Turned by hand with up to 7.5 N m, this front part of a keyless drill chuck wedges three jaws inward on a cone of 21 degrees half-angle that starts at 24 mm diameter, 2 mm behind the nose face. The jaws push it forward with up to 26 kN; fully open, their heels sweep out to 22.2 mm radius between 27 and 36 mm from the nose. In the first 7 mm it must turn a guide with a 23.76 mm nose and six ridges at 60 degrees, whose 90 degree flanks would meet at 13.53 mm radius but are cut off at 13.3. A shell holds it from behind: M45 x 1 male thread from 37 to 45.5 mm, pilot of 45.48 mm from 47.5 to 51.3, and a shoulder at 51.3. Expect chips, oil and 10,000 a year; the outside may reach 60 mm.

The cone slides under load against hard jaws, so this is 16MnCr5, turned from bar, case hardened and blackened. The thread is kept soft. Seat and pilot bore are ground in one chucking, because together they set the run-out. The pilot bore is 45.5 mm, 0.02 mm over the shell's.

Behind the cone a recess of 45.4 mm, from 28 to 36 mm, clears the jaws' heels and gives the grinding wheel and the threading tool room to run out. The wall there is the thinnest in the load path: 345 mm² under 26 kN, or 75 MPa.

The six V-grooves run out into the widening cone, so a broach can pass through. Their flanks stand 0.12 mm off the ridges, and the roots have a 0.5 mm radius against cracking in the quench. Outside, a diamond knurl 29 mm long and 51 mm across gives the hand its hold, and the nose tapers to about 40 mm.

The part in CadQuery (millimetres):

```python
"""Sleeve."""

from math import cos, radians, sin, tan
import cadquery as cq

EDGE = 0.5
GRIP_D, RIM_D, KNURL_TEETH, KNURL_STEP, KNURL_DEPTH = 51, 50.4, 110, 1.45, 0.5
SLEEVE_D, NOSE_D, SEAM_D = 49.8, 40.2, 49.2
SLEEVE_L, NOSE_L, NOSE_R = 51.3, 14.7, 1
GRIP_Z, GRIP_END_Z = 21.8, 50.8
SEAT_ANGLE = 21
SLOPE = tan(radians(SEAT_ANGLE))
MOUTH_D, MOUTH_L = 24, 2
RECESS_D, RECESS_END_Z = 45.4, 36  # room for the jaws' heels and run-out of seat and thread
RIDGES, VEE_TIP_R, VEE_SIDE, VEE_ROOT_R = 6, 13.7, 4, 0.5  # drive grooves
JOINT_D = 45
JOINT_PITCH = 1
PILOT_D = 45.5
PILOT_Z = 47.5
SEAT_END_D = JOINT_D - JOINT_PITCH
SPIGOT_L = 7


def seat_z(d):
    """Where the conical seat has the diameter d."""
    return MOUTH_L + (d - MOUTH_D) / 2 / SLOPE


def half_section(*corners):
    """Corners given as (diameter, z), as points of the half section."""
    return [(d / 2, z) for d, z in corners]


def corner(d, z):
    """Selects the vertex of a half section at the given diameter and z."""
    return cq.selectors.NearestToPointSelector((d / 2, z, 0))


def knurl(length):
    """A band of four-sided teeth: on a grid of half teeth, points and hollows take turns."""
    rows, columns = round(2 * length / KNURL_STEP), 2 * KNURL_TEETH
    grid = []
    for row in range(rows + 1):
        ring = []
        for k in range(columns):
            r, angle = GRIP_D / 2 - KNURL_DEPTH * ((row + k) % 2), radians(360 * k / columns)
            ring.append(cq.Vector(r * cos(angle), r * sin(angle), row * KNURL_STEP / 2))
        grid.append(ring)
    flanks = [
        cq.Face.makeFromWires(
            cq.Wire.makePolygon([grid[row][k], grid[row][beside % columns], grid[next_row][k]], close=True))
        for row in range(rows + 1) for k in range(row % 2, columns, 2)
        for beside in (k - 1, k + 1) for next_row in (row - 1, row + 1) if 0 <= next_row <= rows]
    bore_r = GRIP_D / 2 - 3 * KNURL_DEPTH
    ends = [
        cq.Face.makeFromWires(
            cq.Wire.makePolygon(grid[row], close=True),
            [cq.Wire.makeCircle(bore_r, cq.Vector(0, 0, grid[row][0].z), cq.Vector(0, 0, 1))])
        for row in (0, -1)]
    bore = cq.Workplane("XY").circle(bore_r).extrude(grid[-1][0].z).faces("%CYLINDER").val()
    return cq.Workplane(obj=cq.Solid.makeSolid(cq.Shell.makeShell([*flanks, *ends, bore])))


seat_end_z = seat_z(SEAT_END_D)
points = half_section(
    (MOUTH_D, 0), (NOSE_D, 0), (SLEEVE_D, NOSE_L), (SLEEVE_D, GRIP_Z - EDGE), (RIM_D, GRIP_Z), (SLEEVE_D, GRIP_Z),
    (SLEEVE_D, GRIP_END_Z), (RIM_D, GRIP_END_Z), (SEAM_D, SLEEVE_L), (PILOT_D + 2 * EDGE, SLEEVE_L),
    (PILOT_D, SLEEVE_L - EDGE), (PILOT_D, PILOT_Z - EDGE),
    (JOINT_D, PILOT_Z - 2 * EDGE), (JOINT_D, RECESS_END_Z + EDGE), (RECESS_D, RECESS_END_Z),
    (RECESS_D, seat_end_z), (SEAT_END_D, seat_end_z), (MOUTH_D, MOUTH_L))
section = (
    cq.Sketch()
    .polygon([*points, points[0]])
    .vertices(corner(NOSE_D, 0)).fillet(NOSE_R).reset()
    .vertices(corner(RECESS_D, seat_end_z)).fillet(EDGE).reset()
)
sleeve = cq.Workplane("XZ").placeSketch(section).revolve(360, (0, 0, 0), (0, 1, 0))

# The sleeve's mouth with its six V-grooves
vee = (
    cq.Workplane("XY")
    .rect(VEE_SIDE, VEE_SIDE)
    .extrude(SPIGOT_L)
    .edges(">X and >Y").fillet(VEE_ROOT_R)
    .rotate((0, 0, 0), (0, 0, 1), -45)
)
mouth = (
    cq.Workplane("XY")
    .circle(MOUTH_D / 2)
    .extrude(SPIGOT_L)
    .polarArray(VEE_TIP_R - VEE_SIDE * sin(radians(45)), 180 / RIDGES, 360, RIDGES)
    .eachpoint(lambda loc: vee.val().moved(loc), combine=True)
)

result = sleeve.cut(mouth).union(knurl(GRIP_END_Z - GRIP_Z).translate((0, 0, GRIP_Z)))
```
